- Job: turns the focus pinion's rotation into lift of a microscope stage.
- Pinion: 20 teeth, module 0.4, 20° pressure angle, 10 mm wide, stainless steel. Its axis is horizontal, 15.6 mm behind the back face of the slide that carries this part.
- Travel from the position described: 2 mm down, 8.7 mm up.
- Slide: two M3 screws stand 6.5 mm out of its back, 10 mm below and 6 mm above the pinion's axis.
- Room: a slot in the column, 9.6 mm wide at its narrowest beside the teeth.
- Load: up to 180 N along the travel when a knob is forced against a stop.
- Lightly greased, indoors.
- 20,000 a year.

The pinion's 4 mm pitch radius puts the pitch line 11.6 mm behind the slide. With 0.4 mm of tooth above it, the rack is 12 mm deep.

It is sawn from drawn brass C360, which mills cleanly and runs well on a stainless pinion. At 8 mm wide it clears the slot by 0.8 mm a side. The full 180 N on one tooth gives 180 / (8 x 0.4 x 0.48) = 117 MPa, which drawn brass bears.

The pinion meets the rack from 2 mm above to 8.7 mm below its starting point. Twenty-one tooth gaps make a length of 26.4 mm, which leaves 7 mm or more beyond the contact at each end and room for both screws.

The M3 threads are 7.5 mm deep and blind. They take the screws' 6.5 mm and stop short of the tooth roots.

The part in FreeCAD (millimetres):

```python
"""Focus rack, placed as in the microscope: z is up, the slide's back face lies at x = -69,
the teeth point to -x and the pinion's axis is at z = 107.5."""

from math import pi, radians, tan

import FreeCAD as App
import Part
from FreeCAD import Vector

MODULE, BACKLASH = 0.4, 0.04  # the same for the pinion
WAY_FLOOR = -69
RACK_SCREWS = (-10, 6)
RACK_DEEP = 12
FOCUS_Z = 107.5
TAP, TAP_PITCH, TAP_DEPTH = 3, 0.5, 7.5


def slope(angle):
    return tan(radians(angle))


def half(h):
    """Half the width of a rack gap at height h above the pitch line."""
    return pi * MODULE / 4 + BACKLASH / 2 + h * slope(20)


FOCUS_RACK_ENDS = (FOCUS_Z - 12.5 * pi * MODULE, FOCUS_Z + 8.5 * pi * MODULE)

# The toothed side profile, from the lower end upward
tip = WAY_FLOOR - RACK_DEEP
low = -1.25 * MODULE
root = tip + MODULE - low
profile = [(WAY_FLOOR, FOCUS_RACK_ENDS[0]), (tip, FOCUS_RACK_ENDS[0])]
for k in range(-12, 9):
    z = FOCUS_Z + k * pi * MODULE
    profile += [
        (tip, z - half(MODULE)),
        (root, z - half(low)),
        (root, z + half(low)),
        (tip, z + half(MODULE)),
    ]
profile += [(tip, FOCUS_RACK_ENDS[1]), (WAY_FLOOR, FOCUS_RACK_ENDS[1])]

outline = Part.makePolygon([Vector(x, -4, z) for x, z in profile + profile[:1]])
rack = Part.Face(outline).extrude(Vector(0, 8, 0))

# Tapped holes from the back of the rack, with drill points
drill = TAP - TAP_PITCH
depth = TAP_DEPTH + 3 * TAP_PITCH
inward = Vector(-1, 0, 0)
for z in RACK_SCREWS:
    mouth = Vector(WAY_FLOOR + 0.5, 0, FOCUS_Z + z)
    bottom = Vector(WAY_FLOOR - depth, 0, FOCUS_Z + z)
    rack = rack.cut(Part.makeCylinder(TAP / 2, TAP_DEPTH + 0.5, mouth, inward))
    rack = rack.cut(Part.makeCylinder(drill / 2, depth + 0.5, mouth, inward))
    rack = rack.cut(Part.makeCone(drill / 2, 0.005, 0.3 * drill, bottom, inward))

result = rack
Part.show(result)
```
